A patient's foot, up to 240 mm long, is strapped into this open support while three legs move it. Heights are from the underside at the toes, and lengths from a line across the foot through the side pivots. The pivots' outer faces are 69 mm to each side at 21 mm height, and 90 mm behind at 55.5 mm height. At each, a steel stub axle with a 28 mm flange seats outside; its 18 mm spigot, with flats 16 mm apart, enters 7 mm. An inner cap, 28 mm across and 3 mm thick with a 2 mm hub, meets the spigot and must not touch the foot. Axle and cap are set in epoxy, which fills a 0.2 mm gap between the cap's flange and the plastic. Each leg brings up to 610 N, acting 38 mm outside the face. Straps are 20 mm wide at the ankle and 25 mm over the forefoot. It is wiped down often, and 20 are needed a year.

Twenty a year pay for no mould, and the curled strap ear and loops would need many set-ups to mill. Powder-printed PA12 makes them in one piece without supports.

The shell is 249 mm long inside, with 7 mm walls and a 6 mm sole that thickens by 5 mm toward the heel. The heel wall rises to 90 mm and the rim falls to 15 mm at the toes, so the foot slides in from above.

Each pivot carries 610 × 0.038 = 23 N m. There the wall grows outward to 12 mm, which fits spigot, hub and cap exactly and lets the cap lie flush inside. If one flange took the whole moment, the plastic under it would see about 13 MPa. Flats in the seat stop the axle turning.

Ankle loops have 21 mm slots. At the forefoot a 42 mm slot in the ear faces a 28 mm slot in a low bar.

The part in build123d (millimetres):

```python
"""Foot shell."""

import math
from functools import cache
from build123d import *

def polar(r, degrees, about=(0, 0)):
    return about[0] + r * math.cos(math.radians(degrees)), about[1] + r * math.sin(math.radians(degrees))


HUB_D = 32
FLANGE_D = 28
SPIGOT_D = 18
SPIGOT_FLATS = 16
SPIGOT_PLAY = 0.3
SWIVEL_CAP_T = 3
BEDDING = 0.2
SHELL_L, HEEL_Y, HEEL_HALF, HEEL_R = 263.35, 85, 64, 53
WAIST_Y, WAIST_R, FLARE, TOE_R, TOE_SWEEP, TOE_FRONT_R = -50, 120, 9, 50, 10, 130
SHELL_WALL, SOLE_T, SOLE_FILLET, RIM_FILLET = 7, 6, 7, 2.5
SIDE_PAD, HEEL_PAD, PAD_R, HEEL_WEDGE = 5, 3, 64, 5  # the wall grows outward toward the pivots, and the sole downward toward the heel
PIVOT_WALL = SHELL_WALL + SIDE_PAD  # a boss brings the heel to the same
HEEL_H, TOE_H = 90, 15
RIM = [(80, HEEL_H), (68, 83), (57, 67), (44, 52), (25, 43), (0, 38), (-28, 31), (-58, 24), (-90, 18), (-120, TOE_H)]
SIDE_PIVOT_Z = 21
HEEL_PIVOT_Z = 55.5
LOOP_Y, LOOP_Z, LOOP_L, LOOP_H, LOOP_LEAN, LOOP_T, LOOP_SLOT = 15, 45, 30, 28, 14, 5, (21, 5)
FLAP_Y, FLAP_L, FLAP_Z, FLAP_R, FLAP_CURL, FLAP_T, FLAP_SLOT = -84, 60, 15, 32, 84, 6.6, (42, 14)
FLAP_BLEND, FLAP_CORNER, FLAP_BAR = 11, 7, 7
ARCH_Y, ARCH_Z, ARCH_L, ARCH_H, ARCH_LEAN, ARCH_SLOT = -90, 17, 58, 22, 9, (28, 3.5)
TOE_Y = HEEL_Y - SHELL_L
DOWN = (Align.CENTER, Align.CENTER, Align.MAX)


def layer(sketch, z0, z1, mode=Mode.ADD):
    extrude(Plane.XY.offset(z0) * sketch, amount=z1 - z0, dir=(0, 0, 1), mode=mode)


@cache
def flatted(d, across):
    with BuildSketch() as outline:
        Circle(d / 2)
        Rectangle(d, across, mode=Mode.INTERSECT)
    return outline.sketch


@cache
def shell_plan(inset=0.0, padded=False):
    flare, sweep = math.tan(math.radians(FLARE)), math.tan(math.radians(TOE_SWEEP))
    tip = TOE_Y - TOE_FRONT_R * (math.hypot(1, sweep) - 1)
    widest = (HEEL_HALF + (WAIST_Y - tip) * flare) / (1 + flare * sweep)
    side, heel, heel_r = (SIDE_PAD, HEEL_PAD, PAD_R) if padded else (0, 0, HEEL_R)
    corners = [(HEEL_HALF + side, HEEL_Y + heel, heel_r), (HEEL_HALF + side, WAIST_Y - side / flare, WAIST_R), (widest, tip + widest * sweep, TOE_R), (0, tip, TOE_FRONT_R)]
    with BuildSketch() as plan:
        Polygon(*[(-x, y) for x, y, _ in corners], *[(x, y) for x, y, _ in corners[-2::-1]], align=None)
        for _, y, r in corners:
            fillet([v for v in plan.vertices() if abs(v.Y - y) < 1e-6], r)
        if inset:
            offset(amount=-inset)
    return plan.sketch


def strap_flap():
    """The slotted ear that curls over the forefoot; x outward from the wall's outer face, y along the wall."""
    centre = (-FLAP_R - (SHELL_WALL - FLAP_T) / 2, FLAP_Z)
    outer, inner, half, foot = FLAP_R, FLAP_R - FLAP_T, FLAP_L / 2, TOE_H - 1.5
    with BuildSketch(Plane.XZ) as curl:
        with BuildLine():
            for r in (outer, inner):
                CenterArc(centre, r, 0, FLAP_CURL)
                Line(polar(r, 0, centre), (centre[0] + r, SOLE_T))
            Line((centre[0] + outer, SOLE_T), (centre[0] + inner, SOLE_T))
            Line(polar(outer, FLAP_CURL, centre), polar(inner, FLAP_CURL, centre))
        make_face()
    with BuildSketch(Plane.YZ) as side:
        toe = -half - FLAP_BLEND - 1
        Polygon((toe, 0), (half, 0), (half, HEEL_H), (-half, HEEL_H), (-half, foot), (toe, foot), align=None)
        fillet(side.vertices().sort_by_distance((-half, foot, 0))[0], FLAP_BLEND)
    slot_angle = FLAP_CURL - math.degrees((FLAP_BAR + FLAP_SLOT[1] / 2) / (outer - FLAP_T / 2))
    (x, z), (dx, dz) = polar(inner - 3, slot_angle, centre), polar(1, slot_angle)
    with BuildSketch(Plane((x, 0, z), x_dir=(0, 1, 0), z_dir=(dx, 0, dz))) as slot:
        RectangleRounded(*FLAP_SLOT, 2)
    with BuildPart() as flap:
        extrude(curl.sketch, amount=FLAP_L, both=True)
        extrude(side.sketch, amount=2 * FLAP_R, both=True, mode=Mode.INTERSECT)
        fillet([e for e in flap.edges() if abs(e.length - FLAP_T) < 1e-4 and e.center().Z > FLAP_Z + inner / 2], FLAP_CORNER)
        fillet([e for f in flap.faces().sort_by(SortBy.AREA)[-2:] for e in f.edges() if e.center().Z > FLAP_Z + 1], RIM_FILLET)
        extrude(slot.sketch, amount=FLAP_T + 6, mode=Mode.SUBTRACT)
    return flap.part


def strap_loop():
    """The small ear for the ankle strap, flat in the y-z plane."""
    with BuildSketch(Plane.YZ) as ear:
        RectangleRounded(LOOP_L, LOOP_H, 9)
        with Locations((0, LOOP_H / 2 - 5 - LOOP_SLOT[1] / 2)):
            SlotOverall(*LOOP_SLOT, mode=Mode.SUBTRACT)
    with BuildPart() as loop:
        extrude(ear.sketch, amount=LOOP_T / 2, both=True)
        fillet([e for f in loop.faces().filter_by(Axis.X) for e in f.outer_wire().edges()], 1.5)
    return loop.part


def strap_arch():
    """The low slotted bar that anchors the forefoot strap, flat in the y-z plane."""
    with BuildSketch(Plane.YZ) as ear:
        Ellipse(ARCH_L / 2, ARCH_H / 2)
        with Locations((0, 1 + ARCH_SLOT[1] / 2)):
            SlotOverall(*ARCH_SLOT, mode=Mode.SUBTRACT)
    with BuildPart() as arch:
        extrude(ear.sketch, amount=LOOP_T / 2, both=True)
        fillet([e for f in arch.faces().filter_by(Axis.X) for e in f.outer_wire().edges()], 1.2)
    return arch.part


def on_flare(y):
    """The outer face of the wall where it widens toward the toes."""
    return Pos(HEEL_HALF + (WAIST_Y - y) * math.tan(math.radians(FLARE)), y, 0) * Rot(0, 0, FLARE)


PIVOTS = {
    "left": Plane((HEEL_HALF + SIDE_PAD, 0, SIDE_PIVOT_Z), z_dir=(1, 0, 0)),
    "right": Plane((-HEEL_HALF - SIDE_PAD, 0, SIDE_PIVOT_Z), z_dir=(-1, 0, 0)),
    "rear": Plane((0, HEEL_Y + SIDE_PAD, HEEL_PIVOT_Z), z_dir=(0, 1, 0)),
}

with BuildPart() as hollow:
    layer(shell_plan(SHELL_WALL), SOLE_T, HEEL_H + 5)
    fillet(hollow.edges().group_by(Axis.Z)[0], SOLE_FILLET)
with BuildSketch(Plane.YZ) as side:
    with BuildLine():
        Spline(*RIM, tangents=((-1, 0), (-1, 0)), tangent_scalars=(1, 1))
        Polyline(RIM[-1], (TOE_Y - 5, TOE_H), (TOE_Y - 5, 0), (HEEL_Y + 5, -HEEL_WEDGE), (HEEL_Y + 5, HEEL_H), RIM[0])
    make_face()
with BuildPart() as flap:
    add(on_flare(FLAP_Y) * strap_flap())
    layer(shell_plan(0.1), 0, HEEL_H, Mode.INTERSECT)
loop = Pos(HEEL_HALF - SHELL_WALL / 2, LOOP_Y, LOOP_Z) * Rot(LOOP_LEAN, 0, 0) * strap_loop()
arch = on_flare(ARCH_Y) * Pos(-SHELL_WALL / 2, 0, ARCH_Z) * Rot(ARCH_LEAN, 0, 0) * strap_arch()
with BuildPart() as shell:
    layer(shell_plan(padded=True), -HEEL_WEDGE - 1, HEEL_H + 2)
    add(hollow.part, mode=Mode.SUBTRACT)
    extrude(side.sketch, amount=2 * HEEL_HALF, both=True, mode=Mode.INTERSECT)
    rim = [f for f in shell.faces() if f.center().Z > TOE_H - 1 and f.normal_at().Z > 0.1 and f.bounding_box().min.Z > TOE_H - 1]
    edges = [e for f in rim for e in f.edges()]
    fillet([e for e in edges if sum(e.is_same(other) for other in edges) == 1], RIM_FILLET)
    fillet(shell.faces().sort_by(Axis.Z)[0].edges(), 1.5)
    add([loop, loop.mirror(Plane.YZ), flap.part.mirror(Plane.YZ), arch])
    with Locations(PIVOTS["rear"].location):
        Cone(HUB_D / 2 + SIDE_PAD, HUB_D / 2, SIDE_PAD, align=DOWN)
    for pivot in PIVOTS.values():
        extrude(pivot * flatted(SPIGOT_D + SPIGOT_PLAY, SPIGOT_FLATS + SPIGOT_PLAY), amount=-PIVOT_WALL, mode=Mode.SUBTRACT)
        with Locations(pivot.location * Pos(0, 0, SWIVEL_CAP_T + BEDDING - PIVOT_WALL)):
            Cylinder(FLANGE_D / 2 + BEDDING, SWIVEL_CAP_T + SOLE_FILLET, align=DOWN, mode=Mode.SUBTRACT)

result = shell.part
```
